A tube holder is open at the back, and this part shuts its rotor and two live spring contacts in. With the tube's axis as datum, the holder's outline is an arch of 19.5 mm radius centred 5.7 mm up, with straight sides below. The rotor's pivot, 4 mm thick, turns in this part. A 2.2 mm tapping screw goes into a boss 14 mm below the axis. The contacts' tags lie 21.8 mm below, and leads rise to them from a channel whose walls end 25.5 mm below. A ballast board stands 7.6 mm behind the holder's open side. The housing guides this part by its side edges, which hold the holder in place lengthwise. 40,000 are needed a year.

Nothing here needs depth, so it is a flat plate, 1.5 mm thick, which leaves 6.1 mm in front of the ballast board. It is injection moulded in the flame-retardant PC that suits the live parts it covers.

The plate follows the arch and stops 24 mm below the axis. That covers the contacts' tags by 2 mm and leaves the way from the channel free for the leads. The pivot hole is 4.3 mm, for 0.3 mm of running play, and the screw hole 2.5 mm.

The side edges run in the housing's guides, so a gate mark there would jam. The gate is in the middle of the lower edge, which touches nothing.

The model, in OpenSCAD:

```openscad
// Holder back.

$fn = 96;

AXIS_Z = 33.5;
T = 0.5;
BODY_W = 44;
BODY_H = 8;
FLOOR_Z = 2 * T;
COVER_POST = 8;
COVER_Z = FLOOR_Z + COVER_POST + T;
CROWN_Z = 61.5;
WALL = 2;
DRAFT = 0.6;
lean = tan(DRAFT);
ARCH_Z = CROWN_Z - BODY_W / 2;
PLAY = 0.3;
BACK_T = 1.5;
HOLDER_R = BODY_W / 2 - WALL - (ARCH_Z - BODY_H) * lean - 0.2;
HOLDER_Z = ARCH_Z - PLAY;
PIVOT_D = 4;
RUN = 0.3;
BOSS_Y = -14;
BOSS_SCREW = 2.2;

// The outline that fits inside a housing, down to a height above the back of the fixture.
module arch(bottom) {
    y = HOLDER_Z - AXIS_Z;
    translate([0, y])
        circle(r = HOLDER_R, $fn = 192);
    translate([-HOLDER_R, bottom - AXIS_Z])
        square([2 * HOLDER_R, HOLDER_Z - bottom]);
}

module back() {
    linear_extrude(BACK_T)
        difference() {
            arch(COVER_Z);
            circle(d = PIVOT_D + RUN);
            translate([0, BOSS_Y])
                circle(d = BOSS_SCREW + RUN);
        }
}

back();
```
